- Turned by a gear motor, it draws a locking pin 60 mm to let go of a tether.
- Datum: the shoulder that a 12 x 26 x 9 mm thrust bearing bears on. Distances run towards the pin.
- A 12 mm bore ball bearing lies at 14 to 22 mm, held by a circlip; a seal for a 12 mm shaft at 25 to 32.
- The pin's tail is the nut, 15 mm long, in an 11 mm bore. Locked, it covers 97 to 112 mm; drawn, 37 to 52. It must not turn back under load, and must run free at the end of its travel.
- Motor shaft: 8 mm with a flat, from 15 mm behind the shoulder to 7 mm past it. A 22 mm bore surrounds the space behind.
- Jammed, the motor gives 7.1 N m and, if seal and key take nothing, a 9.3 kN pull.
- Seawater at the thread, oil at the bearings. Two a year.

The thread is M10 x 1.5, which fits the pin's 11 mm bore. Its lead angle is 3 degrees, a slope of 0.053. A PTFE film with a friction of 0.1 keeps the torque down, and the thread still locks itself.

The thread ends 53 mm from the shoulder. Behind it a relief, 7.7 mm across and 20 mm long, takes the whole nut, so the motor spins free instead of stalling.

That relief is the weakest section. Jammed, it carries 9,300/46.6 = 200 MPa of pull and 79 of shear, together 242. Stainless 316 would yield at 205; 17-4PH, aged to H1150, bears 725.

The spindle is turned in one piece, with a 12 mm journal for bearings and seal. The 20 mm hub forms the thrust shoulder and holds two M6 set screws, one of them on the motor shaft's flat.

The part in CadQuery (millimetres):

```python
"""Tow release spindle. Its hub is set on the motor's shaft, and bears on the thrust bearing as it draws the pin. The PTFE-coated M10 thread locks itself.

Just short of the end of its travel the pin runs off the thread into the long relief, and the motor spins free.

Z runs along the axis towards the pin; the shoulder that the brief measures from lies at z = -145."""

import math
import cadquery as cq

SPINDLE_CIRCLIP_GROOVE = (11.5, 1.1)
SPINDLE_THREAD, SPINDLE_TIP, SPINDLE_RELIEF, SPINDLE_HUB, SPINDLE_END_PLAY = 10, -31, (7.7, 20), (20, 11.5), 0.2
SET_SCREW, SET_SCREW_ANGLES = (6, 6), (0, 120)  # the first bears on the motor shaft's flat
SHAFT_SEAL_Z = -113
BEARING = (12, 28, 8)
BEARING_Z = -131
THRUST_BEARING_H = 9  # height
CUP_FLOOR = 5
CUP_POCKET = (27, 10)
MOTOR_FLANGE_T = 14
MOTOR_SHAFT_D = 8
MOTOR_SHAFT_L = 22


def ring_groove(root, z, width):
    """The ring that cuts a groove, from this diameter outward and from z up."""
    return cq.Workplane("XY", origin=(0, 0, z)).circle(root).circle(root / 2).extrude(width)


BEARING_FRONT_Z = BEARING_Z + BEARING[2]
CUP_T = CUP_FLOOR + CUP_POCKET[1]
HUB_Z, CUP_Z = BEARING_Z - CUP_FLOOR - THRUST_BEARING_H, BEARING_Z - CUP_T
MOTOR_Z = CUP_Z - MOTOR_FLANGE_T
JOURNAL_Z, SPINDLE_END, SPINDLE_CIRCLIP_Z = SHAFT_SEAL_Z + 1, HUB_Z - SPINDLE_HUB[1], BEARING_FRONT_Z + SPINDLE_END_PLAY
SPINDLE_PROFILE = [(SPINDLE_THREAD / 2 - 1, SPINDLE_TIP), (SPINDLE_THREAD / 2, SPINDLE_TIP - 1), (SPINDLE_THREAD / 2, JOURNAL_Z), (BEARING[0] / 2, JOURNAL_Z - 3), (BEARING[0] / 2, HUB_Z),
                   (SPINDLE_HUB[0] / 2, HUB_Z), (SPINDLE_HUB[0] / 2, SPINDLE_END)]

spindle = (
    cq.Workplane("XZ")
    .polyline([(0, SPINDLE_TIP), *SPINDLE_PROFILE, (0, SPINDLE_END)])
    .close()
    .revolve(360, (0, 0), (0, 1))
    .cut(ring_groove(SPINDLE_RELIEF[0], JOURNAL_Z, SPINDLE_RELIEF[1]))
    .cut(ring_groove(SPINDLE_CIRCLIP_GROOVE[0], SPINDLE_CIRCLIP_Z, SPINDLE_CIRCLIP_GROOVE[1]))
)

# Blind bore for the motor shaft
spindle = spindle.cut(
    cq.Workplane("XY", origin=(0, 0, SPINDLE_END))
    .circle(MOTOR_SHAFT_D / 2)
    .extrude(MOTOR_Z + MOTOR_SHAFT_L + 2 - SPINDLE_END)
)

# Set screw holes, from the hub's rim into the bore
for angle in SET_SCREW_ANGLES:
    x, y = math.cos(math.radians(angle)), math.sin(math.radians(angle))
    rim = cq.Plane(
        origin=(SPINDLE_HUB[0] / 2 * x, SPINDLE_HUB[0] / 2 * y, HUB_Z - SPINDLE_HUB[1] / 2),
        xDir=(0, 0, 1),
        normal=(-x, -y, 0),
    )
    spindle = spindle.cut(
        cq.Workplane(rim).circle(SET_SCREW[0] / 2).extrude((SPINDLE_HUB[0] - MOTOR_SHAFT_D) / 2 + 1.5)
    )

result = spindle
```
